- Skin round the sides and back of a serving robot's head, to match the white pillars below.
- Datum: robot's middle on the floor; x rearward, z up.
- Frame: a level sheet with its top at z = 1,179 and M4 nuts at (152, ±168) and (188, ±112). A black bowl fills the head's top and is held by the same screws.
- Pillar tubes stand inside, with outer faces at y = ±207.5 up to z = 1,116.
- Pillar covers end below it, square to the pillars, from (x, z) = (59, 1,022) to (141, 1,006).
- The panel under the head rises 5.5 degrees rearward from (64, 1,052).
- In front, a separate face leans 11 degrees.
- Emergency stop button: 16 mm threaded body, in the middle of the back at z = 1,125.
- Must stay within the base's outline, 496 x 454 mm. People push here, with up to 70 N.
- 2,000 a year.

The shell goes over a finished head from above, so I also draw it from its mould that way. The skin narrows upward, by 5 mm at each end over 200 mm of height, which gives the draft. It is white ABS, 3 mm thick, and just clears the pillar tubes. Its edges beside the face turn in to 6 mm, which stiffens the open front.

Four tongues, 2.5 mm thick, lie on the frame. Each sits on two thin ribs that carry its load to the wall. The black bowl rests on them, so one set of screws clamps bowl, shell and frame, and no screw shows in the white skin.

The stop button's hole lies across the draw. A slide for one round hole would complicate the mould, so it is drilled to 16.2 mm in a jig. The mould is fed at the lower edge of the back, where the mark is least seen.

The part in CadQuery (millimetres):

```python
"""Head shell."""

import math
import cadquery as cq

BASE_PLAN = (243, 222, 132, 1800, 1000)
MAST_PLANS = {250: BASE_PLAN, 450: (243, 222, 131, 1900, 1000), 650: (242, 221.5, 124, 2400, 1000),
              850: (240, 219.5, 111, 3200, 1000), 1050: (236, 215.5, 100, 4000, 1000), 1250: (231, 209, 95, 4000, 1000)}
WALL = 3  # white skin
THIN = 2.5  # tongues
LIP, EDGE_R = 6, 2  # the white edge that turns in, and its blend
GAP = 0.5  # seams
FAR = 300  # beyond the skin on every side
LEAN = 11
PILLAR_X = -140
PILLAR_W = 85
NECK_W = 1042
NECK_R = 54
CREST_X, CREST_Z, TOP_SLOPE, BROW_R = 122, 1214, 11, 16
CHIN_X = 64
CHIN_Z = 1052
CHIN_SLOPE = 5.5
STOP_Z, STOP_HOLE = 1125, 16.2  # the stop button stands proud of the head's back
BOWL_PLAN, BOWL_DRAFT = (228, 205, 91, 4000, 1000), 17
LEANING = cq.Location((PILLAR_X, 0, 0), (0, 1, 0), LEAN)
PILLAR_U = PILLAR_W * math.cos(math.radians(LEAN))
HEAD_SCREWS = {(152, -168): -90, (152, 168): 90, (188, -112): 0, (188, 112): 0}  # each with the way to the shell's wall
FRAME_Z = 1179


def slope(degrees):
    return math.tan(math.radians(degrees))


def front_x(z):
    """The pillar's front edge at height z."""
    return PILLAR_X + z * slope(LEAN)


def leaning(u, y, w):
    """A point of the pillar in the product's frame."""
    return (LEANING * cq.Location((u, y, w))).toTuple()[0]


def meet(x, z, degrees, behind=0):
    """Where a line that rises rearward through (x, z) crosses the pillar's front edge, or a parallel behind it."""
    height = (z + (PILLAR_X + behind - x) * slope(degrees)) / (1 - slope(LEAN) * slope(degrees))
    return front_x(height) + behind, height


def corner_centre(plan):
    """The centre of the corner arc that is tangent to the side arc and the end arc."""
    a, b, r, side_r, end_r = plan
    side, end = cq.Vector(0, b - side_r), cq.Vector(a - end_r, 0)
    way, apart = (end - side).normalized(), (end - side).Length
    along = ((side_r - r) ** 2 - (end_r - r) ** 2 + apart ** 2) / (2 * apart)
    return side + way * along + cq.Vector(way.y, -way.x) * math.sqrt((side_r - r) ** 2 - along ** 2)


def plan_wire(plan, inset=0):
    """A plan of eight tangent arcs, drawn in by inset."""
    centre = corner_centre(plan)
    a, b, r, side_r, end_r = (size - inset for size in plan)
    p = centre + (centre - cq.Vector(0, b - side_r)).normalized() * r
    q = centre + (centre - cq.Vector(a - end_r, 0)).normalized() * r
    points = [(q.x, -q.y), (q.x, q.y), (p.x, p.y), (-p.x, p.y), (-q.x, q.y), (-q.x, -q.y), (-p.x, -p.y), (p.x, -p.y)]
    path = cq.Workplane("XY").moveTo(*points[0])
    for end, radius in zip(points[1:] + points[:1], (end_r, r, side_r, r) * 2):
        path = path.radiusArc(end, -radius)
    return path.close().val()


def outline(corners, inset=0):
    """A polygon of (p, q, radius) corners, drawn in by inset."""
    points = [cq.Vector(p, q) for p, q, _ in corners]
    turn = math.copysign(1, sum(a.cross(b).z for a, b in zip(points, points[1:] + points[:1])))
    moved, radii = [], []
    for k, (_, _, radius) in enumerate(corners):
        ways = [(b - a).normalized() for a, b in ((points[k - 1], points[k]), (points[k], points[(k + 1) % len(points)]))]
        first, second = (cq.Vector(-way.y, way.x) * turn for way in ways)
        moved.append(points[k] + (first + second) * (inset / (1 + first.dot(second))))
        radii.append(radius and radius - math.copysign(1, ways[0].cross(ways[1]).z * turn) * inset)
    face = cq.Face.makeFromWires(cq.Wire.makePolygon(moved if turn > 0 else moved[::-1], close=True))
    for point, radius in zip(moved, radii):
        if radius:
            corner = min(face.Vertices(), key=lambda vertex: (vertex.Center() - point).Length)
            face = face.fillet2D(radius, [corner])
    return face.outerWire()


def rectangle(width, height, radius, at=(0, 0)):
    return [(at[0] + p * width / 2, at[1] + q * height / 2, radius) for p, q in ((-1, -1), (1, -1), (1, 1), (-1, 1))]


def drafted(shape, start, end, draft, inset=0):
    """A plan or a list of corners, drawn from start to end along z and narrowing by the draft on the way."""
    wire = plan_wire if isinstance(shape, tuple) else outline
    ends = (start, inset), (end, inset + abs(end - start) * slope(draft))
    return cq.Workplane(obj=cq.Solid.makeLoft([wire(shape, by).translate(cq.Vector(0, 0, at)) for at, by in ends], True))


def across(corners, inset=0):
    """A side view of (x, z, radius) corners, drawn through the whole width."""
    wire = outline(corners, inset).rotate(cq.Vector(0, 0, 0), cq.Vector(1, 0, 0), 90).translate(cq.Vector(0, FAR, 0))
    return cq.Workplane(obj=cq.Solid.extrudeLinear(wire, [], cq.Vector(0, -2 * FAR, 0)))


def mast_skin(inset=0):
    wires = [plan_wire(plan, inset).translate(cq.Vector(0, 0, z)) for z, plan in MAST_PLANS.items()]
    return cq.Workplane(obj=cq.Solid.makeLoft(wires))


HEAD_VIEW = [(front_x(900), 900, 0), (FAR, 900, 0), (FAR, CREST_Z + (FAR - CREST_X) * slope(TOP_SLOPE), 0), (*meet(CREST_X, CREST_Z, TOP_SLOPE), BROW_R)]


def on_roof(body):
    """Puts a body on the head's sloping top, with its origin at the crest."""
    return body.rotate((0, 0, 0), (0, 1, 0), -TOP_SLOPE).translate((CREST_X, 0, CREST_Z))


def roof_slab(sink):
    """All that lies above a plane, sink under the head's sloping top, from the crest rearward."""
    return on_roof(cq.Workplane("XY").box(FAR, 2 * FAR, 60, centered=(False, True, False)).translate((0, 0, -sink)))


def bowl(inset, floor):
    """The hollow behind the crest, down to a level floor."""
    above = cq.Workplane("XY", origin=(0, 0, floor)).rect(4 * FAR, 4 * FAR).extrude(2 * FAR)
    dishes = []
    for walls in (drafted(BOWL_PLAN, 1, -120, BOWL_DRAFT, inset).translate((-CREST_X, 0, 0)),
                  drafted(rectangle(FAR, 2 * FAR, 0, (FAR / 2 - 2, 0)), 2, -121, BOWL_DRAFT, inset)):
        dishes.append(
            on_roof(walls)
            .intersect(above)
            .faces("<Z")
            .edges()
            .filter(lambda edge: CREST_X < edge.Center().x < FAR and abs(edge.Center().y) < 220)
            .fillet(2 * THIN - inset)
        )
    return dishes[0].intersect(dishes[1])


def head_tab():
    """A tongue that lies on the head frame, on two ribs that reach along x to the shell's wall."""
    tab = drafted(rectangle(30, 20, 2, (7, 0)), 0, 2 * THIN, -1)
    for y in (-7, 7):
        tab = tab.union(drafted(rectangle(50, 1.4, 0, (37, y)), -6, 60, -0.5))
    return tab


def on_rim(edge):
    """Whether an edge of the head runs round its top or its front."""
    centre = edge.Center()
    return edge.geomType() == "BSPLINE" and (centre.z > FRAME_Z or centre.x < front_x(centre.z) + 1)


def head_shell_bodies():
    """The shell's outer form, and the room that the core leaves."""
    seat = bowl(-0.3, FRAME_Z + THIN)
    form = (
        mast_skin()
        .intersect(across(HEAD_VIEW))
        .edges()
        .filter(on_rim)
        .fillet(EDGE_R)
        .cut(seat)
        .cut(cq.Workplane("XY", origin=(0, 0, FRAME_Z - 4)).pushPoints(list(HEAD_SCREWS)).circle(2.5).extrude(8))
    )

    opening = mast_skin(LIP).intersect(across(HEAD_VIEW, -GAP)).cut(roof_slab(2 * WALL))
    room = mast_skin(WALL).intersect(across(HEAD_VIEW, WALL)).union(opening).cut(seat)
    for (x, y), angle in HEAD_SCREWS.items():
        room = room.cut(head_tab().rotate((0, 0, 0), (0, 0, 1), angle).translate((x, y, FRAME_Z)))
    seam = [leaning(u, 0, NECK_W) for u in (-FAR / 3, PILLAR_U)]
    room = room.union(across([*[(x, z, 0) for x, _, z in seam], (*meet(CHIN_X, CHIN_Z, CHIN_SLOPE, PILLAR_W), NECK_R),
                              (FAR, CHIN_Z + (FAR - CHIN_X) * slope(CHIN_SLOPE), 0), (FAR, 880, 0), (seam[0][0], 880, 0)]))
    return form, room


def stop_place():
    """On the head's back, looking out along the skin's normal."""
    skin = mast_skin()
    inside = cq.Edge.makeLine(cq.Vector(0, 0, STOP_Z), cq.Vector(FAR, 0, STOP_Z)).intersect(skin.val())
    point = max((vertex.Center() for vertex in inside.Vertices()), key=lambda hit: hit.x)
    normal = skin.faces(">X").val().normalAt(point)
    return cq.Plane(origin=point.toTuple(), xDir=(0, 1, 0), normal=(normal.x, 0, normal.z))


form, room = head_shell_bodies()
stop_hole = cq.Workplane(stop_place()).workplane(offset=-2 * WALL).circle(STOP_HOLE / 2).extrude(4 * WALL)

result = form.cut(room).cut(stop_hole)
```
